Design the sliding plate of a sprung wheel module. It holds one driven wheel's bearing housing and moves up and down with it. Datum: wheel axle and the plate's outboard face.

- Outboard: a housing flange of 235 mm with six M12 screws on a 212 circle.
- The drive behind it, centred by a 184 mm ring, must draw out through the plate. Its flange is 130 square with R10 corners; with its two plugs pulled, the corners of its sockets reach 89 from the axle.
- Inboard: four guide blocks, 60 wide and 97 long, centred at x ±150, y ±80, each with M8 threads 10 deep at 40 x 40.
- Two spring ears join it for good, with undersides at y = 52.5 and roots at x = ±190. Spring axes: x ±272.5, 32 inboard.
- Load: 18.4 kN upward at the wheel, its middle 145 outboard. It is a mecanum wheel: as its rollers take turns, the contact walks up to 60 to either side of the middle.
- 80 a year, indoors.

The wheel pushes up 177 mm away from the springs at its middle, and 237 mm away at the far end of a roller, so the plate passes up to 18.4 x 0.237 = 4.36 kN m to the guide blocks, about 14 kN each. They only share that if their seats are in one plane. I therefore cut the blank from 30 mm S355 with plasma, weld the ears on, and mill afterwards: first the 184 register, then two seats 60.2 wide and 1 deep.

The 184 bore also lets the drive out: its flange measures 176 across the rounded corners, and the sockets, with their plugs pulled, need 89 of the 92 radius.

The plate is 290 high and 380 wide at top and bottom, enough for the blocks. At mid-height it widens to 490, so that each ear rests on a 55 mm shoulder instead of hanging on a weld alone. A 12 mm relief clears the inner corner. Block screws are sunk 8 mm from outboard, and M8 x 30 then enters the blocks by 9.

CAD program (build123d, mm):

```python
"""Carrier."""

from math import cos, radians, sin
from build123d import *

LEAD_IN = 1
WHEEL_R = 222.5
HOUSING_PCD = 212
RING_D = 184
CARRIER_T = 30
CARRIER_W = 380
CARRIER_H = 290
SHOULDER_W = 490
RAIL_X = 150
RUNNER_W = 60
RUNNER_HOLES = 40
RUNNER_Y = 80
GUIDE_SEAT = 1
SEAT_ROOM = 0.2
RUNNER_SINK = 8
CLAMP_HOLE = 6.6
CARRIER_CLAMPS = (180, 210)
SEAT_Z = 454  # the module's mounting face
BRACKET_T = 30
BRACKET_UNDER = SEAT_Z - BRACKET_T - WHEEL_R
SPRING_L = 124
EAR_TOP = BRACKET_UNDER - SPRING_L
EAR_T = 25
CLEAR = {3: 3.4, 4: 4.5, 5: 5.5, 6: 6.6, 8: 9, 10: 11, 12: 13.5, 20: 22}
SINK = {6: 11, 8: 14, 10: 17.5, 12: 20}


def circle_of(pcd, count, start=90):
    return [(pcd / 2 * cos(radians(start + 360 * k / count)), pcd / 2 * sin(radians(start + 360 * k / count))) for k in range(count)]


def corners(w, h):
    return [(s * w / 2, k * h / 2) for s in (-1, 1) for k in (-1, 1)]


def shifted(points, by):
    return [(x + by[0], y + by[1]) for x, y in points]


HOUSING_SCREWS = circle_of(HOUSING_PCD, 6, 0)
RUNNERS = corners(2 * RAIL_X, 2 * RUNNER_Y)
RUNNER_SCREWS = [p for at in RUNNERS for p in shifted(corners(RUNNER_HOLES, RUNNER_HOLES), at)]
MIDDLE = [(0, 0)]
FROM_BASE = (Align.CENTER, Align.CENTER, Align.MIN)


def boss(d, z0, z1, at=MIDDLE, mode=Mode.ADD):
    with Locations([(x, y, min(z0, z1)) for x, y in at]):
        Cylinder(d / 2, abs(z1 - z0), align=FROM_BASE, mode=mode)


def bore(d, z0, z1, at=MIDDLE):
    boss(d, z0, z1, at, Mode.SUBTRACT)


def block(w, h, z0, z1, at=MIDDLE, mode=Mode.ADD):
    with Locations([(x, y, min(z0, z1)) for x, y in at]):
        Box(w, h, abs(z1 - z0), align=FROM_BASE, mode=mode)


def break_rims(part, size, *rims):
    """Chamfers the centred circular edges given as (diameter, z)."""
    chamfer([e for e in part.edges().filter_by(GeomType.CIRCLE) for d, z in rims
             if abs(2 * e.radius - d) < 0.01 and (e.arc_center - Vector(0, 0, z)).length < 0.01], size)


def holes(d, at):
    with Locations(list(at)):
        Circle(d / 2, mode=Mode.SUBTRACT)


shoulder = EAR_TOP - EAR_T
half = [(CARRIER_W / 2, -CARRIER_H / 2), (SHOULDER_W / 2, 0), (SHOULDER_W / 2, shoulder), (CARRIER_W / 2, shoulder), (CARRIER_W / 2, CARRIER_H / 2)]
with BuildPart() as carrier:
    with BuildSketch():
        Polygon(*half, *[(-x, y) for x, y in half[::-1]], align=None)
        holes(12, [(s * CARRIER_W / 2, shoulder) for s in (-1, 1)])  # corner reliefs for the ears
    extrude(amount=CARRIER_T)
    bore(RING_D, 0, CARRIER_T)
    break_rims(carrier, LEAD_IN, (RING_D, 0))
    block(RUNNER_W + SEAT_ROOM, CARRIER_H, CARRIER_T - GUIDE_SEAT, CARRIER_T, [(s * RAIL_X, 0) for s in (-1, 1)], Mode.SUBTRACT)
    bore(12, 0, CARRIER_T, HOUSING_SCREWS)
    bore(CLAMP_HOLE, 0, CARRIER_T, corners(*CARRIER_CLAMPS))
    bore(CLEAR[8], 0, CARRIER_T, RUNNER_SCREWS)
    bore(SINK[8], 0, RUNNER_SINK, RUNNER_SCREWS)

result = carrier.part
```
